- Carries a 24 kg gearmotor on the outside of a crane trolley's side plate.
- Datum: the output axis and the plate's outer face.
- Plate: 15 mm thick, with an 80 mm hole on the axis. It can be tapped out to a radius of 170 mm, but ends 80 mm below the axis. Gears turn 3 mm behind it.
- Gearbox: an 80 mm spigot, 4 mm high, and four M8 holes, 19 mm deep, on a 115 mm circle at 45°. A 45 mm hollow shaft projects 5 mm from its face. The pinion's 35 mm shaft comes through the plate's hole; its 30 mm end sits in the hollow shaft, and has no other bearing.
- Gearbox housing: 91 mm to each side of the axis, 85 mm down and 195 mm up.
- Torque: 172 N m at the peak, plus the overhung weight and the gear force on the pinion's shaft, about 2.2 kN when the wheels on this side do all the driving.
- The gearmotor must come off from outside, with the trolley still closed.
- 20 needed each year.

The gearbox's own screws would have to be reached from among the gears. An adapter solves that: it is screwed to the gearbox on the bench, then to the plate from outside.

It is turned from S355. A spigot 6 mm long centres it in the plate's 80 mm hole, and an 80 mm recess, 5 mm deep, centres the gearbox. A 56 mm bore lets the pinion's shaft through and clears the hollow shaft.

The M8 screws lie under the plate, so their heads are countersunk flush. Four M10 clearance holes sit on a 212 mm circle, only 15° off the horizontal. That puts them 102 mm to the side, where an M10 head just clears the 91 mm housing and a key can reach it. The disc is 240 mm wide and 12 mm thick.

The part in CadQuery (millimetres):

```python
"""Gearbox flange. Screwed to the gearbox on the bench, and to the front plate from outside, so that the drive comes off on the crane."""

import math
import cadquery as cq

EDGE = 1  # chamfer of turned edges, the lead-in of every seat
CLEAR = {5: 5.5, 6: 6.6, 8: 9, 10: 11, 12: 13.5, 16: 17.5, 20: 22}
GEARBOX_FLANGE, GEARBOX_FLANGE_BORE, GEARBOX_FLANGE_SPIGOT, GEARBOX_FLANGE_PCD, GEARBOX_FLANGE_ANGLE = (240, 12), 56, 6, 212, 15
TRAVEL_SPIGOT = 80
TRAVEL_PCD = 115


def polar(r, angle):
    return r * math.cos(math.radians(angle)), r * math.sin(math.radians(angle))


def corners(pcd):
    """Four places on a pitch circle, at 45 degrees."""
    return [polar(pcd / 2, a) for a in (45, 135, 225, 315)]


def four(x, y):
    return [(i * x, j * y) for i in (-1, 1) for j in (-1, 1)]


def stepped(steps, bore=False, start=0, edge=EDGE):
    """The (radius, z) corners of a run of (diameter, length) steps, with every sharp edge chamfered."""
    way, z, points = -1 if bore else 1, start, []
    for k, (d, length) in enumerate(steps):
        r = d / 2
        before, after = (way * (d - steps[n][0]) > 2 * edge if 0 <= n < len(steps) else True for n in (k - 1, k + 1))
        points += [(r - way * edge, z), (r, z + edge)] if before else [(r, z)]
        z += length
        points += [(r, z - edge), (r - way * edge, z)] if after else [(r, z)]
    return points


PLATE_SINK = 18
GEARBOX_FLANGE_HOLES = four(*polar(GEARBOX_FLANGE_PCD / 2, GEARBOX_FLANGE_ANGLE))
FLANGE_RECESS = 5
GEARBOX_FLANGE_OUTSIDE = stepped([(TRAVEL_SPIGOT - 0.06, GEARBOX_FLANGE_SPIGOT), GEARBOX_FLANGE], start=-GEARBOX_FLANGE_SPIGOT)
GEARBOX_FLANGE_INSIDE = stepped(
    [(GEARBOX_FLANGE_BORE, GEARBOX_FLANGE_SPIGOT + GEARBOX_FLANGE[1] - FLANGE_RECESS), (TRAVEL_SPIGOT, FLANGE_RECESS)], bore=True, start=-GEARBOX_FLANGE_SPIGOT)

flange = (
    cq.Workplane("XZ")
    .polyline(GEARBOX_FLANGE_OUTSIDE + GEARBOX_FLANGE_INSIDE[::-1])
    .close()
    .revolve(360, (0, 0), (0, 1))
    .copyWorkplane(cq.Workplane("XY", origin=(0, 0, GEARBOX_FLANGE[1])))
    .pushPoints(GEARBOX_FLANGE_HOLES)
    .hole(CLEAR[10])
    # countersunk from the spigot side
    .copyWorkplane(cq.Workplane("YX"))
    .pushPoints(corners(TRAVEL_PCD))
    .cskHole(CLEAR[8], PLATE_SINK, 90)
)

result = flange
```
